Small parallel-jaw pliers have two crossed handles. This one passes outside the other at the pivot, yet holds jaws of the same thickness.

Positions are from the pivot axis on the midplane: x rearward along the straight back, y towards the back.

- Passing cheeks: 9.43 mm over their outsides. They need flat, free room to 10.5 mm ahead of the pivot and 9.7 mm behind it, the latter along a line 30° above x.
- Pivot: a 5.94 mm rivet shoulder each side; the heads' undersides are 13.15 mm apart. The handle turns freely here.
- Jaws, both 6.35 mm thick: one on a 3.94 mm pin at (−17.27, −1.06), one on a 3.44 mm pin at (17.04, 3.00). The pin heads start about 14 mm from the pivot.
- Worst loads: 200 N from the hand at x = 60; 1,860 N and 950 N on front and rear pins.
- Sweaty hands; 20,000 a year.

Two widths are needed in one fork: wide at the pivot, narrow at both jaw pins. I press steps into a single 1.5 mm sheet of HC460LA, which avoids spacers at the pins.

Each cheek stands out 1.66 mm round the pivot: its own thickness plus 0.16 mm running clearance. The fork is then 9.75 mm wide inside and 12.75 mm outside, which leaves 0.2 mm under each rivet head. Ahead of and behind the pivot it steps back to 6.43 mm inside, so a jaw has 0.04 mm a side.

The front step starts at 12 mm and is 1.7 mm long; the rear one starts at 10.5 mm and is 3 mm long. Both fit between the passing cheeks and the pin heads. With the jaws wide open, the passing cheeks reach less than 0.2 mm over the start of the rear bend, which takes under 0.01 mm of their clearance. The short front step is the weak spot: at 200 N I expect local stress above the strip's 460 MPa, so lasting set must be measured.

The pivot holes are 6.0 mm. The rear is rolled into a zinc-plated tube for the hand.

The model, in CadQuery:

```python
"""Outer handle."""

from math import asin, atan, atan2, cos, degrees, radians, sin, tan
import cadquery as cq

arm = 17.3
screw_angle, guide_angle = 3.5, 10  # off the straight back of a handle
jaw_thick = 6.35
jaw_hole, slot_wide = 4, 3.5  # the handles are reamed to the same sizes
sheet = 1.5
side_play = 0.04  # keeps the tips in line; fastening the jaw pins draws the fork to it
fork_wide = jaw_thick + 2 * (side_play + sheet)
fork_out = fork_wide / 2
cross_play = 0.16  # between the cheeks at the crossing: room for the limits of step and strip, and for the zinc
step = sheet + cross_play  # the outer fork stands this far out at the crossing
front_step, rear_step = (180, 12, 1.7, 1.5), (30, 10.5, 3, 2.3)
ear_r = 5.2
fork_front = -arm - 2 * ear_r  # the fold runs on past the ears with one radius, and is trimmed off ahead of the mouth
back, mouth, mouth_round, mouth_fillet = 11.3, 17.8, 2.7, 1.5
bow_start, bow_r, tail_cut = 40, 53, -10.2
tail_land, tail_round = 0.5, 6  # blunt the tail where it meets the palm
seam_start, seam_gap = 34, 0.2
cheek_top = back - mouth_round - 0.1  # just short of the fold, so that the cheeks stay flat where the jaws pass
cheek_back = [(mouth, cheek_top), (4, cheek_top), (-3.5, 7.4), (-8.6, 4), (-12, 2.9)]
cheek_front = [(-5, -8.4), (10, -5), (22.5, -0.7)]
throat_edge = [(28, 0.9), (30.5, 1.3), (32.5, 1.1), (seam_start, 0)]
neck_rows = [(fork_front, 24, fork_wide, mouth_round), (mouth, 24, fork_wide, mouth_round), (30, 13, fork_wide, 4),
             (32, 11.3, fork_wide, 4.2), (34.5, 10.4, fork_wide, 4.4), (bow_start, 10.2, fork_wide, 4.6)]
bow_rows = [neck_rows[-1], (50, 10.2, 10, 4.8), (60, 10.3, 10.4, 4.9), (70, 10.3, 10.9, 5),
            (80, 10.1, 11.3, 4.9), (90, 9.8, 11.6, 4.8), (100, 9.6, 11.9, 4.7)]
ring_count, ring_first, ring_pitch, ring_d = 9, 33, 5.4, 2.6
shoulder_across, shoulder_drop, shoulder_lean = 0.385, 1.6, 0.6  # share of the width; mm below the crest; cosine of its slope
line_wide, line_deep = 0.4, 0.15
hole_play = 0.06  # comes off the pins
centre_shoulder = 6 - hole_play
guide_d = slot_wide - hole_play
screw_shank = jaw_hole - hole_play  # plain through the jaw and both cheeks


def polar(r, angle):
    return cq.Vector(r * cos(radians(angle)), r * sin(radians(angle)))


screw_at, guide_at = polar(-arm, screw_angle), polar(arm, guide_angle)
bow_centre = cq.Vector(bow_start, back - bow_r)
tail_turn = degrees(asin((tail_cut - bow_centre.y) / bow_r))
tail_tip = bow_start + polar(bow_r, tail_turn).x - tail_land


def on_back(s):
    """The plane across the grip, s along its back; its x points out of the back."""
    turn = degrees(max(s - bow_start, 0) / bow_r)
    at = cq.Vector(min(s, bow_start), bow_centre.y) + polar(bow_r, 90 - turn)
    return cq.Plane(at, polar(1, 90 - turn), polar(1, -turn))


def grip(inset, deep=None):
    """The solid that lies inset under the grip's skin. With deep, its sides run on straight, as before the seam is closed."""
    skin = []
    for rows in (neck_rows, bow_rows):
        sections = []
        for s, depth, wide, corner in rows:
            depth = deep or depth
            section = cq.Sketch().rect(depth - 2 * inset, wide - 2 * inset).vertices().fillet(corner - inset).reset()
            sections.append(section.moved(on_back(s).location * cq.Location((-depth / 2, 0, 0))))
        length = cq.Workplane().placeSketch(*sections).loft(ruled=rows is neck_rows)
        skin += [face for face in length.faces().vals() if abs(face.Center().x - bow_start) > 0.01]
    return cq.Workplane(obj=cq.Solid.makeSolid(cq.Shell.makeShell(skin)))


def stepped(angle, start, step_long, step_radius, rise, inset):
    """The solid within a fork that steps in by rise on each side, from start along the direction angle."""
    half, bend = fork_out - inset, start - inset * tan(atan(rise / step_long) / 2)
    side = [(-50, half + rise), (bend, half + rise), (bend + step_long, half), (50, half)]

    def corners_at(x):
        return cq.selectors.BoxSelector((x - 0.01, -20, -1), (x + 0.01, 20, 1))

    profile = (
        cq.Sketch()
        .polygon([*side, *[(x, -y) for x, y in reversed(side)], side[0]])
        .vertices(corners_at(bend))
        .fillet(step_radius + sheet - inset)
        .reset()
        .vertices(corners_at(bend + step_long))
        .fillet(step_radius + inset)
        .reset()
    )
    plane = cq.Plane(polar(50, angle + 90), polar(1, angle), polar(1, angle - 90))
    return cq.Workplane(plane).placeSketch(profile).extrude(100)


def form(inset, rise):
    """The solid that lies inset under the skin of fork and grip together."""
    angle, start, step_long, _ = rear_step
    behind_step = cq.Plane(polar(start + step_long + 1, angle), (0, 0, 1), polar(1, angle))
    behind = cq.Workplane(behind_step).rect(300, 300).extrude(200)
    depth = neck_rows[0][1] - 2 * inset
    body = (
        cq.Workplane(origin=(fork_front, back - inset - depth, -10))
        .box(60, depth, 20, centered=False)
        .intersect(stepped(*front_step, rise, inset))
        .intersect(stepped(*rear_step, rise, inset))
    )
    body = (
        body.faces(">Y").edges()
        .filter(lambda edge: abs(edge.Center().z) > 1)
        .fillet(mouth_round - inset)
    )
    return body.cut(behind).union(grip(inset).intersect(behind))


def outline(*free_edge):
    """The handle seen from the side, with free_edge between the cheek and the tail."""
    over, under = screw_at + polar(ear_r, 75), screw_at + polar(ear_r, 255)
    tip = cq.Vector(tail_tip + 2 * tail_land, tail_cut)
    return (
        cq.Workplane(origin=(0, 0, -10))
        .moveTo(over.x, over.y)
        .threePointArc(screw_at + polar(ear_r, 180), under)
        .spline(cheek_front, tangents=[polar(1, -15), polar(1, 19)], includeCurrent=True)
        .polyline([*free_edge, (tip.x, tip.y), (tip.x, 2 * back), (mouth, 2 * back), (mouth, cheek_top + mouth_fillet)],
                  includeCurrent=True)
        .tangentArcPoint((mouth - mouth_fillet, cheek_top), relative=False)
        .lineTo(*cheek_back[1])
        .spline([*cheek_back[2:], over], tangents=[polar(1, 180), polar(1, 165)], includeCurrent=True)
        .close()
    )


def section_at(s):
    """Depth, width and corner radius of the grip, s along its back."""
    rows = neck_rows + bow_rows[1:]
    a, b = next((a, b) for a, b in zip(rows, rows[1:]) if s < b[0])
    return [p + (q - p) * (s - a[0]) / (b[0] - a[0]) for p, q in zip(a[1:], b[1:])]


def ring_place(s, row):
    """A ring's middle as (x, z), and how much the bow shortens it; row 0 is the crest, 1 and -1 the shoulders."""
    wide, plane = section_at(s)[1], on_back(s)
    return cq.Vector((plane.origin - plane.xDir * (shoulder_drop * abs(row))).x, row * shoulder_across * wide), plane.zDir.x


def grooves():
    """The pattern that is coined into the back of a grip."""
    crest = [(ring_first + k * ring_pitch, 0) for k in range(ring_count)]
    shoulders = [(s + ring_pitch / 2, row) for s, _ in crest[:-1] for row in (1, -1)]
    pattern = cq.Sketch()
    for s, row in shoulders:
        at = ring_place(s, row)[0]
        for way in (1, -1):
            line = ring_place(s + way * ring_pitch / 2, 0)[0] - at
            pattern.push([at + line * 0.5]).rect(line.Length - line_wide, line_wide, degrees(atan2(line.y, line.x)))
    for r, mode in ((ring_d / 2, "a"), (ring_d / 2 - line_wide, "s")):
        for s, row in crest + shoulders:
            at, lean = ring_place(s, row)
            pattern.push([at]).ellipse(r * lean, r * (shoulder_lean if row else 1), mode=mode)
        pattern.reset().clean()
    return (
        cq.Workplane("XZ", origin=(0, back + 1, 0))
        .placeSketch(pattern)
        .extrude(30)
        .cut(grip(line_deep, 35))
    )


def handle_holes(centre_pin):
    return [(at, round(d + hole_play, 2)) for at, d in [(screw_at, screw_shank), (cq.Vector(), centre_pin), (guide_at, guide_d)]]


rise = step
centre_pin = centre_shoulder
free_edge = [*throat_edge, (seam_start, tail_cut)]

handle = form(0, rise).cut(form(sheet, rise)).intersect(outline(*free_edge).extrude(20))

tail = (
    cq.Sketch()
    .push([(tail_round, 0)])
    .rect(2 * tail_round, 3 * tail_round)
    .reset()
    .circle(tail_round, mode="s")
)
handle = handle.cut(
    cq.Workplane("XZ", origin=(tail_tip - tail_round, 2 * back, 0)).placeSketch(tail).extrude(4 * back)
)

for at, d in handle_holes(centre_pin):
    handle = handle.cut(cq.Workplane(origin=(at.x, at.y, -10)).circle(d / 2).extrude(20))

# the seam
handle = handle.cut(
    cq.Workplane(origin=(bow_centre.x, bow_centre.y, -seam_gap / 2)).circle(bow_r - 5).extrude(seam_gap)
)
handle = handle.cut(grooves())

result = handle
```
